An in-line gas filter hangs upright between two plastic tubes in a dryer's plumbing bay. It needs steadying from the sheet-metal wall beside it, so that the tube nuts can be undone without bending the tubes.

The filter's body is a plain cylinder, 50 mm in diameter, with smaller ends. It is a disposable item of 160 g and has to slide out lengthwise when it is changed. Datum: the filter's axis. The wall's near face is 51.1 mm from it, parallel to it. Two M4 screws come through the wall, 20 mm either side of the axis and at one height, and reach 10 mm past that face.

Undoing a nut can push the filter sideways with 50 N. The bay is dry, at room temperature, and must stay free of metal dust. 150 a year.

A closed ring guides the filter and still lets it slide out endways, so the clip has no strap or latch to lose. I mill it from 16 mm acetal plate, which does not scratch the plastic body or shed metal.

The bore is 50.2 mm, so the filter slides with 0.2 mm of play. The ring is 5.9 mm thick at its thinnest. Toward the wall the block simply continues, 62 mm wide, until it meets the sheet. That makes ring and bracket one piece.

The two M4 threads are cut straight into that end face, 12 mm deep for screws that reach 10 mm. The solid block there leaves plenty of plastic round them. A sideways push of 50 N at 51 mm, shared by screws 40 mm apart, pulls one of them with 50 × 51 / 40 = 64 N. Threads in acetal hold that without inserts.

The model, in CadQuery:

```python
"""Filter clip."""

import cadquery as cq

GAUGE_14 = 1.9
PORT_D = 13.16
PORT_PITCH = 1.337
PITCH = {3: 0.5, 4: 0.7, 5: 0.8, 6: 1, 8: 1.25, 10: 1.5, 12: 1.75, 58: 1.5, 85: 2, PORT_D: PORT_PITCH}


def span(width, middle=0):
    return middle - width / 2, middle + width / 2


PORT_X = 155
VALVE_BASE = 22
FILTER_D = 50
WALL_X = PORT_X - VALVE_BASE
FILTER_X = 80
CLIP_SCREW = 20


def tap(body, d, places, depth):
    """Blind tapped holes, drilled three pitches deeper than the thread."""
    return (
        body.pushPoints(places)
        .hole(d, depth)
        .pushPoints(places)
        .hole(round(d - PITCH[d] + 0.01, 1), depth + 3 * PITCH[d])
    )


reach = WALL_X - GAUGE_14 - FILTER_X
back = -FILTER_D / 2 - 6

clip = (
    cq.Workplane("XY", origin=(back, 0, 0))
    .box(reach - back, FILTER_D + 12, 16, centered=(False, True, True))
    .copyWorkplane(cq.Workplane("XY", origin=(0, 0, 8)))
    .hole(FILTER_D + 0.2)
    .copyWorkplane(cq.Workplane("YZ", origin=(reach, 0, 0)))
)
clip = tap(clip, 4, [(y, 0) for y in span(2 * CLIP_SCREW)], 12)

result = clip
```
